- Keeps the outside of an air conditioner's drain pan from sweating. The pan's 2.5 mm plastic trough holds condensate at 10 °C in a room at 27 °C.
- Datum: front lower inside corner of the trough at its left end; sizes in mm, back and up.
- Trough: 676 long inside; floor 8.4 wide; rear wall rises at 40°; front wall passes (-0.2, 16) and (-7.4, 54).
- Coil above: its front lower corner is at (-4.6, 45.2).
- A strip glued to the rear wall begins at (35.7, 22.9).
- Drain ports of 10 bore, centred 5.3 above the floor: one leaves backwards, 11.5 from the left end; one leaves through the right end, 6.8 back.
- Water must reach both ports. No load but the water.
- 200,000 a year.

The liner has to insulate, follow a trough with sloping sides and closed ends, and stand in water. Moulded expanded polystyrene does all three in one piece, which is glued in.

It is 5 mm thick on floor, sides and ends. By estimate that puts the pan's outer face, where it is lined, at 19.4 °C, dry up to about 63 % humidity. More foam would help, but the trough is narrow: at 5 mm only 2.2 mm of flat floor remains between the sides, and 7 mm would close it.

The front edge stops 0.4 mm below the coil's corner. The rear edge ends just short of the glued strip. At each port the foam is cut away right down to the pan's floor, 12 mm wide at the left port, so water drops off the liner into the outlet; foam left on the floor would close the lower half of the port. That leaves the plastic bare there: by the same estimate its outer face alone is at about 12 °C and sweats above about 40 % humidity. So the pan's designer is asked for 5 mm closed-cell foam on the pan's outside at each port, reaching 10 mm past the cut-out, or to the pan's edge where that is nearer, and holed for the drain connection. The model still lacks this outside foam, which must be added before the liner is made. The face of this foam is at about 19 °C, like the lined pan. Just past its rim, cold creeps along the plastic: roughly 16 °C there, dry up to about 50 % humidity.

At the right port the cut-out stops 11.5 mm above the floor, and the end stays lined over it. Cut up to the liner's top, it would bare the end wall beside the web of a screw boss, which begins 28.5 mm above the floor and leaves no room for the outside foam. The mould's lower half forms this opening.

The part in OpenSCAD (millimetres):

```openscad
/*
Pan liner. Lines the whole trough, from the coil's foot down and up to the glued strip.

x runs to the right, y back and z up; the brief's datum is at (-372.5, -135.3, 32.5).
*/

$fn = 96;

WIDTH = 798;
WALL = 2.5;
DRAFT = 0.6;
LEAN = 8;
// Planes along the unit: origin in y and z, and the angle of the plane's y axis
FRONT = [[-138, 5], 90 + LEAN]; // the face of the unit's front shell, just ahead of the pan
SEAM = -86;
LIP = [SEAM, 3.5];
FLOOR_ANGLE = 40;
DUCT_H = 46;
FLOOR = [LIP, FLOOR_ANGLE];
FOAM_T = 5;
PAN_X = [-375, 306];
PAN_LOW = 30;
PAN_HIGH = 84;
TONGUE = 35;
LINER_TOP = 77.3;
PAN_FRONT = [[4, PAN_LOW], [6, 46], [4.2, PAN_HIGH]]; // depth behind the shell's face, and height
PORT_X = -361;
RIGHT_WAY_HIGH = 44; // just above the right port; the end keeps its foam from here up

// The section point at y, z of a plane that lies along the unit.
function on(plane, y, z = 0) =
    plane[0] + y * [cos(plane[1]), sin(plane[1])] + z * [-sin(plane[1]), cos(plane[1])];

// The section point at height z that lies depth behind the shell's face.
function behind_front(depth, z) =
    let (p = on(FRONT, 0, -depth))
    [p[0] - (z - p[1]) * tan(LEAN), z];

// A section drawn out over the whole width.
module bar(section) {
    rotate([90, 0, 90])
        linear_extrude(2 * WIDTH, center = true)
            polygon(section);
}

// A section drawn out from x0 to x1 at the pan's rim; its two ends draw in below the rim.
module drafted_bar(section, x0, x1) {
    low = 0;
    high = 100;
    d_low = (PAN_HIGH - low) * tan(DRAFT);
    d_high = (PAN_HIGH - high) * tan(DRAFT);
    intersection() {
        bar(section);
        rotate([90, 0, 0])
            linear_extrude(200)
                polygon([[x0 + d_low, low], [x1 - d_low, low], [x1 - d_high, high], [x0 + d_high, high]]);
    }
}

// A block from the pan's floor up to high, xs by ys at the floor and wider above by its taper.
module port_way(xs, ys, high = PAN_HIGH, taper = 1) {
    height = high - PAN_LOW;
    growth = 2 * height * tan(taper);
    size = [xs[1] - xs[0], ys[1] - ys[0]];
    translate([(xs[0] + xs[1]) / 2, (ys[0] + ys[1]) / 2, PAN_LOW])
        linear_extrude(height, scale = [1 + growth / size[0], 1 + growth / size[1]])
            square(size, center = true);
}

// The section point at height z that lies inset from the outer face of the pan's rear wall.
function on_slope(inset, z) =
    let (p = on(FLOOR, 0, DUCT_H + inset))
    [p[0] + (z - p[1]) / tan(FLOOR_ANGLE), z];

// Floor and front wall of the trough, inset from its outer faces.
function pan_wall(inset) = [
    on_slope(inset, PAN_LOW + inset),
    for (p = PAN_FRONT) behind_front(p[0] + inset, p[1] + inset)
];

function trough(inset) = concat(pan_wall(inset), [on_slope(inset, PAN_HIGH + inset)]);

edge = on(FLOOR, TONGUE - 12.5, DUCT_H + WALL);
inset = WALL + FOAM_T;
hollow = concat(pan_wall(inset), [
    [edge[0] + 1, edge[1] + 30],
    [edge[0] + 1, edge[1] + 0.1],
    on_slope(inset, edge[1] - 0.5)
]);
top_front = [-135, LINER_TOP];
past_edge = edge + 0.1 * (edge - top_front); // carries the sloping top clear of the rear wall

module liner() {
    difference() {
        intersection() {
            drafted_bar(trough(WALL), PAN_X[0] + WALL, PAN_X[1] - WALL);
            bar([[-150, 0], [-150, LINER_TOP], top_front, past_edge, [past_edge[0], 0]]);
        }
        drafted_bar(hollow, PAN_X[0] + inset, PAN_X[1] - inset);

        // Ways to the two ports; the pan needs foam outside, where they bare its plastic
        port_way([PORT_X - 6, PORT_X + 6], [-132, -114]);
        port_way([PAN_X[1] - 12, PAN_X[1]], [-132, -124], RIGHT_WAY_HIGH, taper = 0);
    }
}

liner();
```
